Design the crosspiece that lifts a router's ram. It lies on two upright steel cheeks and holds a ball nut and two air cylinders.

Datum: the nut's vertical axis.
- Cheeks: 24.5 mm thick, centred 169.25 mm to each side, their flat tops level. They can be tapped.
- Nut: 50 mm body reaching 78 mm below its flange. The flange is 80 mm wide with flats at 62, and has six 9 mm holes on a 65 mm circle.
- Cylinders: 65 mm square, standing on top 105 mm to each side. Each has a 40 mm collar 27 mm long and four M8 threads at 46.5 mm square.
- A 30 mm end-stop post, tapped M8, also stands on top.
- The ram's rear wall passes 38 mm in front of the axis. Behind, 75 mm is free, but only 36 mm at the left end.
- Downward load at peak: 7.8 kN from the nut, 1 kN from each cylinder.

One per machine, 30 a year.

Three axes must be parallel and at exact spacing, so all three bores belong in one solid piece, cut in one set-up.

It is an S235 bar, 363 x 70 x 50 mm, faced top and bottom. At 70 mm wide it passes the ram with 3 mm to spare and leaves 10 mm of steel each side of the nut's bore. That is the weakest section. Nut and cylinders bend it with 724 N m, taken as simply supported, over 20 x 50² / 6 = 8333 mm³. This gives 87 MPa against a yield of 215 at this thickness.

The nut drops into a 50 mm bore and is screwed from above into six M8 threads, 16 mm deep. The cylinders' collars sit in 40 mm bores, and their screws come from below with sunk heads.

The post stands 56 mm from the axis, in the gap between nut flange and cylinder. Two sunk M10 screws hold each end to its cheek.

CAD program (FreeCAD, mm):

```python
"""Yoke."""

import math

import FreeCAD as App
import Part
from FreeCAD import Vector

UP = Vector(0, 0, 1)
DOWN = Vector(0, 0, -1)


def pair(half, mid=0):
    return [mid - half, mid + half]


def grid(xs, ys, z):
    """All points of the given x and y, at height z."""
    return [Vector(x, y, z) for x in xs for y in ys]


def circle(diameter, angles, z):
    """Points on a bolt circle, at the given angles."""
    return [Vector(diameter / 2 * math.cos(math.radians(a)), diameter / 2 * math.sin(math.radians(a)), z) for a in angles]


PITCH = {8: 1.25}
CLEAR = {8: 9, 10: 11}
SPOTFACE = {8: 15, 10: 18}
LEAD_IN = 0.5
EDGE_BREAK = 0.3  # pieces within a hand's reach that are too large to tumble have their cut edges dressed by hand
GRIND = 0.5  # stock on the ground faces of loose plates
BLOCK_H = 45
RAM_W = 224
CHEEK_T = 25 - GRIND
CHEEK_X = RAM_W / 2 + BLOCK_H + CHEEK_T / 2
NUT_D = 50
NUT_PCD = 65
NUT_ANGLES = [0, 45, 135, 180, 225, 315]
YOKE_L, YOKE_W, YOKE_T, YOKE_BOLTS = 2 * CHEEK_X + CHEEK_T, 70, 50, pair(18)
CYLINDERS = pair(105)
CYLINDER_COLLAR = 40
CYLINDER_BOLTS = 23.25
Z_BUFFER_X = 56


def sunk(size, at, out, depth, sink):
    """Cutters for clearance holes with a sunk head; out points out of the part."""
    cutters = []
    for point in at:
        cutters.append(Part.makeCylinder(CLEAR[size] / 2, depth, point, -out))
        cutters.append(Part.makeCylinder(SPOTFACE[size] / 2, sink, point, -out))
    return cutters


def tapped(size, at, out, depth):
    """Cutters for blind tapped holes, with the pilot hole running on below the thread."""
    pitch = PITCH[size]
    cutters = []
    for point in at:
        cutters.append(Part.makeCylinder(size / 2, depth, point, -out))
        cutters.append(Part.makeCylinder(size / 2 - pitch / 2, depth + 3 * pitch, point, -out))
    return cutters


def bored(diameter, at, out, depth):
    """Cutters for bores with a lead-in chamfer."""
    radius = diameter / 2
    cutters = []
    for point in at:
        cutters.append(Part.makeCylinder(radius, depth, point, -out))
        cutters.append(Part.makeCone(radius + LEAD_IN, radius - 1, 1 + LEAD_IN, point, -out))
    return cutters


YOKE_HOLES = {
    "nut": bored(NUT_D, [Vector(0, 0, YOKE_T)], UP, YOKE_T),
    "collar": bored(CYLINDER_COLLAR, grid(CYLINDERS, [0], YOKE_T), UP, YOKE_T),
    "flange": tapped(8, circle(NUT_PCD, NUT_ANGLES, YOKE_T), UP, 16),
    "post": sunk(8, [Vector(Z_BUFFER_X, 0, 0)], DOWN, YOKE_T, 13),
    "cheek": sunk(10, grid(pair(CHEEK_X), YOKE_BOLTS, YOKE_T), UP, YOKE_T, 16),
    "cylinder": sunk(8, grid([x + b for x in CYLINDERS for b in pair(CYLINDER_BOLTS)], pair(CYLINDER_BOLTS), 0), DOWN, YOKE_T, 13)}

yoke = Part.makeBox(YOKE_L, YOKE_W, YOKE_T, Vector(-YOKE_L / 2, -YOKE_W / 2, 0))

# the edges round the bottom and top faces
ends = [e for e in yoke.Edges if abs(e.CenterOfMass.z - YOKE_T / 2) > 1]
yoke = yoke.makeChamfer(EDGE_BREAK, ends)

for cutters in YOKE_HOLES.values():
    yoke = yoke.cut(cutters)

result = yoke
Part.show(result)
```
